We need a streamlined front for an underwater thruster pod, 80 a year. It meets the water first, and it also lets water in to the motor's bearings, which run wet.

Take the pod's flat front face as datum, on the shaft's axis. The pod is 42 mm across there, with a 15.5 mm bore down its middle that leads to the bearings. Four M3 x 50 cap screws come in from ahead on a 30 mm circle, at 45 degrees to the vertical. They pass through the pod into threads that begin 38 mm behind the face and are 10 mm deep. The same four screws hold the whole pod together, so they must be reachable with a hex key and shouldn't stand out in the flow. River and harbour water, with weed and grit.

At 80 a year a rounded shape with deep stepped holes suits printing in nylon powder: no tool, and PA12 doesn't corrode. It is built with the axis upright, so that the round seat comes out round.

The outside is half an ellipsoid, 42 mm across to match the pod and 26 mm long. A spigot 15 mm across and 3 mm long centres it in the pod's bore with 0.25 mm a side, which allows for the printed surface.

The screw heads seat 6 mm ahead of the joint. The 50 mm screws then reach 44 mm behind it and engage 6 mm of thread, twice their diameter. Counterbores of 6.2 mm run out to the front, and the heads lie wholly below the surface.

A 3 mm hole along the axis feeds water into the bore. It is small enough to keep out most weed, though fine grit will pass.

CAD program (CadQuery, mm):

```python
"""Nose cone. The shaft's axis is X, ahead is -X, and the pod's front face lies at x = -48."""

import math
import cadquery as cq

CLEAR = {3: 3.4, 4: 4.5, 5: 5.5, 6: 6.6}
POD_D, POD_FRONT, NOSE_L, NOSE_SEAT, WATER_HOLE = 42, -48, 26, -54, 3
SPIGOT_D = 15
BASE_SCREW_R = 15
QUARTERS = (45, 135, 225, 315)


def around(radius, angles):
    return [(radius * math.cos(math.radians(a)), radius * math.sin(math.radians(a))) for a in angles]


def axial_holes(x0, x1, d, places):
    """Holes along X at the given y, z, to be cut from a part."""
    return cq.Workplane("YZ", origin=(x0, 0, 0)).pushPoints(places).circle(d / 2).extrude(x1 - x0)


r = SPIGOT_D / 2
cone = (
    cq.Workplane("XY")
    .moveTo(POD_FRONT + 3, 0)
    .lineTo(POD_FRONT + 3, r - 0.5)
    .lineTo(POD_FRONT + 2.5, r)
    .lineTo(POD_FRONT, r)
    .lineTo(POD_FRONT, POD_D / 2)
    .ellipseArc(NOSE_L, POD_D / 2, 90, 180)
    .close()
    .revolve(360, (0, 0, 0), (1, 0, 0))
    .cut(axial_holes(POD_FRONT - NOSE_L, POD_FRONT + 3, WATER_HOLE, [(0, 0)]))
    .cut(axial_holes(NOSE_SEAT, POD_FRONT, CLEAR[3], around(BASE_SCREW_R, QUARTERS)))
    .cut(axial_holes(POD_FRONT - NOSE_L, NOSE_SEAT, 6.2, around(BASE_SCREW_R, QUARTERS)))
)

result = cone
```
